A live brass brush guide, at up to 90 V, must be held in the aluminium end casting of a motor and insulated from it. Distances are from the shaft's axis, outward along the brush.

- Casting: boss face at 45.5 mm; bore 23 mm across down to 36.2, then 20 mm through the wall, which is curved and ends at about 34 on the bore's centre line, 32.6 at its sides. A 3 mm round keyway, 9.7 mm off centre toward the output, runs down to 32.
- Guide: 16 mm across from 23.8 to 45, knurled, with two grooves 14.6 mm across at 28 and 33. Its thread starts at 39.4. Its nose has two flats 11.2 mm apart, from 18.5 to 20.5, which lie parallel to the shaft when the brush is square to the commutator.
- Screw cap on the guide: 19.6 mm across, from 38.7 to 49.7. It must not stand out, and its tightening torque passes through this part.
- Nothing beyond 55.
- The guide reaches about 135 °C.
- 4,000 a year.

Heat and voltage together point to phenolic, which doesn't soften at 135 °C. I press it round the finished guide in the mould, so it fills the knurl and both grooves. The guide then can't turn under the cap or pull out, and there is no fit to machine.

The body is stepped like the casting's bore, with 0.1 mm all round for adhesive. A small key enters the keyway and sets the brush square to the commutator. For that, the mould must hold the guide by its two flats, parallel to the line from the guide's centre to the key. In the neck, the wall round the guide is 1.7 to 1.9 mm. The neck runs inward to 26, about 8 mm past the casting's wall on the centre line and 6.6 mm at the sides, where the wall curves inward, which keeps a long path over the surface between brass and aluminium.

Outside, a 29 mm rim rests on the boss face. It reaches 50, just above the cap, and a 20.1 mm recess down to 38 gives the cap room to turn.

CAD program (OpenSCAD, mm):

```openscad
// Brush holder.

$fn = 96;
eps = 0.01;

LEAD_IN = 0.5;
BRUSH_BOSS_R = 45.5;
HOLDER_SPAN = 100;
HOLDER_RIM_D = 29;
HOLDER_DISH_D = 24.4;
HOLDER_DISH_DEPTH = 2;
HOLDER_SEAT_D = 23;
HOLDER_NECK_D = 20;
HOLDER_STEP_R = 36.5;
HOLDER_END_R = 26;
HOLDER_GLUE = 0.2;
HOLDER_KEY_D = 3;
HOLDER_KEY_L = 3.5;
HOLDER_KEY_AT = 9.7;
CAP_ROOM_D = 20.1;
CAP_ROOM_R = 38;
GUIDE_D = 16;
GUIDE_END_R = 45;
GUIDE_SHOULDER_R = 23.8;
GUIDE_GROOVES_R = [28, 33];  // these key the holder
GUIDE_GROOVE_D = 14.6;
GUIDE_GROOVE_W = 1.2;

face = HOLDER_SPAN / 2;
rim = HOLDER_RIM_D / 2;
seat = (HOLDER_SEAT_D - HOLDER_GLUE) / 2;
neck = (HOLDER_NECK_D - HOLDER_GLUE) / 2;

function xy(p) = [p[0], p[1]];
function unit(v) = v / norm(v);

// Arc of radius r in the corner p, between its neighbours a and b.
function corner_arc(a, p, b, r) =
    let (
        u = unit(a - p),
        v = unit(b - p),
        angle = acos(u * v),
        centre = p + (u + v) * r / sin(angle),
        start = p + u * r / tan(angle / 2) - centre,
        from = atan2(start[1], start[0]),
        sweep = -sign(cross(u, v)) * (180 - angle),
        steps = ceil($fn / 4)
    )
    [for (i = [0 : steps])
        centre + r * [cos(from + sweep * i / steps), sin(from + sweep * i / steps)]];

// A polygon; a third number rounds that corner.
module outline(points) {
    n = len(points);
    polygon([
        for (i = [0 : n - 1])
            let (p = points[i])
            each len(p) == 3
                ? corner_arc(xy(points[(i + n - 1) % n]), xy(p), xy(points[(i + 1) % n]), p[2])
                : [p]
    ]);
}

// knurled where the holder grips it, against the cap's torque
module guide_section() {
    difference() {
        translate([-eps, GUIDE_SHOULDER_R])
            square([GUIDE_D / 2 + eps, GUIDE_END_R - GUIDE_SHOULDER_R]);
        for (z = GUIDE_GROOVES_R)
            translate([GUIDE_GROOVE_D / 2, z])
                square([GUIDE_D / 2, GUIDE_GROOVE_W]);
    }
}

module holder_section() {
    outline([
        [0, HOLDER_END_R],
        [neck - 0.2 - LEAD_IN, HOLDER_END_R],
        [neck - 0.2, HOLDER_END_R + LEAD_IN],
        [neck, HOLDER_STEP_R],
        [seat - 0.1, HOLDER_STEP_R],
        [seat, BRUSH_BOSS_R],
        [rim, BRUSH_BOSS_R],
        [rim - 0.1, face, 0.8],
        [HOLDER_DISH_D / 2 + 0.2, face, 0.4],
        [HOLDER_DISH_D / 2, face - HOLDER_DISH_DEPTH, 0.4],
        [CAP_ROOM_D / 2 + 0.15, face - HOLDER_DISH_DEPTH],
        [CAP_ROOM_D / 2, CAP_ROOM_R],
        [0, CAP_ROOM_R]
    ]);
}

module holder() {
    rotate_extrude()
        difference() {
            holder_section();
            guide_section();
        }
    translate([-HOLDER_KEY_AT, 0, HOLDER_STEP_R - HOLDER_KEY_L])
        cylinder(h = HOLDER_KEY_L + eps, r1 = HOLDER_KEY_D / 2 - 0.2, r2 = HOLDER_KEY_D / 2 - 0.1);
}

holder();
```
